Falling chips and dust must be kept off the rails and screw of a linear stage by a fixed cover that spans 550 mm between two end plates, while the carriage runs beneath and around it without touching. With heights from the stage's underside and widths from its centre plane, the carriage's deck is at 86 out to x ±63, a gutter beside it lies at 69.5, its outer wings start at x ±69, and a load plate crosses above at 109. M4 screws come through the motor-end plate at (±38, 95.5) and through the far plate there and at (±55.5, 90.5); the cover carries only itself, must lift straight out for greasing, and 500 are needed a year.

The free space is a thin arch, the same all along, which suits an extrusion in 6063-T6. The skirts are 2.5 thick, from x 64.5 to 67, and end at 71. That leaves 1.5 to the deck's side and to the gutter, and 2 to the wings. The crown at 103 stays 6 under the load plate, which must come off before the cover can be lifted out.

The end screws need thread without added blocks, so four screw ports hang from the roof on short posts and run the full length. They are open below and tapped M4, 14 deep, wherever a plate's screw enters. The lower pair still clears the deck by more than 1.

The cover is milled to 549.85, so it drops between the plates with 0.15 of play. Lifted at a slant, long skirts would wedge there; below height 90.5 their ends stand back by 1. It is anodised.

The part in CadQuery (millimetres):

```python
"""Cover."""

import math

import cadquery as cq

PITCH = {3: 0.5, 4: 0.7, 5: 0.8, 6: 1.0}
MOUTH = 0.3  # chamfer at tapped and reamed holes
BASE_LEN = 550
FOOT_X = 75
LOW_THREAD = 14
COVER_X, EAVE_Z, CROWN_X, CROWN_Z, CROWN_STEP = 67, 96.5, 39, 103, (41.5, 101.3)
SKIRT_Z = 71
COVER_T, COVER_PLAY = 2.5, 0.15  # the play lets it drop in between the plates
SKIRT_RELIEF, SKIRT_RELIEF_Z = 1, 90.5  # below this its ends stand back, so that it can't wedge when it is lifted askew
COVER_LEN = BASE_LEN - COVER_PLAY
COVER_PORTS = [(38, 95.5), (55.5, 90.5)]  # M4; the motor plate uses the inner pair only
PORT_WALL, PORT_POSTS = 1.9, (5.5, 6.5)  # each port hangs from the roof on a post
PLATE_HOLLOW_R = 6  # at the crown's step, to match the end plates, whose inside corners are milled
ROOF = [(COVER_X, EAVE_Z, 2), (*CROWN_STEP, PLATE_HOLLOW_R), (CROWN_X, CROWN_Z, 1)]


def both(*points):
    """Each point and its mirror image in x."""
    return [(side * x, v) for x, v in points for side in (-1, 1)]


def facing_motor(y):
    return cq.Plane(origin=(0, y, 0), xDir=(1, 0, 0), normal=(0, -1, 0))


def facing_far(y):
    return cq.Plane(origin=(0, y, 0), xDir=(-1, 0, 0), normal=(0, 1, 0))


def outline(corners, length):
    """A bar along y with its section through the corners (x, z, radius)."""
    body = cq.Workplane("XZ").polyline([corner[:2] for corner in corners]).close().extrude(-length)
    for radius in sorted({corner[2] for corner in corners} - {0}):
        places = {(round(x, 3), round(z, 3)) for x, z, r in corners if r == radius}
        edges = [
            e for e in body.edges("|Y").vals()
            if (round(e.Center().x, 3), round(e.Center().z, 3)) in places
        ]
        body = body.newObject(edges).fillet(radius)
    return body


def symmetric(half, length):
    """A bar from the corners of its section's right half, listed from bottom to top."""
    return outline(half + [(-x, z, radius) for x, z, radius in reversed(half)], length)


def turned(points):
    """A solid of revolution about z through the points (diameter, z)."""
    return (
        cq.Workplane("XZ")
        .polyline([(d / 2, z) for d, z in points])
        .close()
        .revolve(360, (0, 0), (0, 1))
    )


def plain(d, depth, mouth=MOUTH):
    return turned([(0, 0), (d + 2 * mouth, 0), (d, -mouth), (d, -depth), (0, -depth)])


def holes(hole, face, points):
    """The hole at each point of the face, ready to be cut."""
    return cq.Workplane(face).pushPoints(points).eachpoint(lambda loc: hole.val().moved(loc), True)


def port_post(x, z, post):
    """A port along the cover, open at the bottom, with its post."""
    core = 4 - PITCH[4]
    r = core / 2 + PORT_WALL
    top = 2 - 4 / math.tan(math.radians(70))
    plane = cq.Workplane("XZ", origin=(x, 0, z))
    slot = plane.polyline([(-2, -4), (2, -4), (top, 0), (-top, 0)]).close().extrude(-COVER_LEN)
    return (
        plane.moveTo(-r, post)
        .lineTo(-r, 0)
        .threePointArc((0, -r), (r, 0))
        .lineTo(r, post)
        .close()
        .moveTo(0, 0)
        .circle(core / 2)
        .extrude(-COVER_LEN)
        .cut(slot)
    )


inner = [
    (COVER_X - COVER_T, EAVE_Z - COVER_T + 0.5, 1),
    (CROWN_STEP[0] - 1, CROWN_STEP[1] - COVER_T, 0),
    (CROWN_X - 4, CROWN_Z - COVER_T, 0),
]
skirt = [(COVER_X - COVER_T, SKIRT_Z, 1), (COVER_X, SKIRT_Z, 1)]

cover = symmetric(inner[::-1] + skirt + ROOF, COVER_LEN)
for port, post in zip(COVER_PORTS, PORT_POSTS):
    for x, z in both(port):
        cover = cover.union(port_post(x, z, post))

for y in (0, COVER_LEN):
    cover = cover.cut(
        cq.Workplane("XY", origin=(0, y, 0))
        .box(2 * FOOT_X, 2 * SKIRT_RELIEF, SKIRT_RELIEF_Z, centered=(True, True, False))
    )

cover = cover.cut(holes(plain(4, LOW_THREAD), facing_motor(0), both(COVER_PORTS[0])))
cover = cover.cut(holes(plain(4, LOW_THREAD), facing_far(COVER_LEN), both(*COVER_PORTS)))

result = cover
```
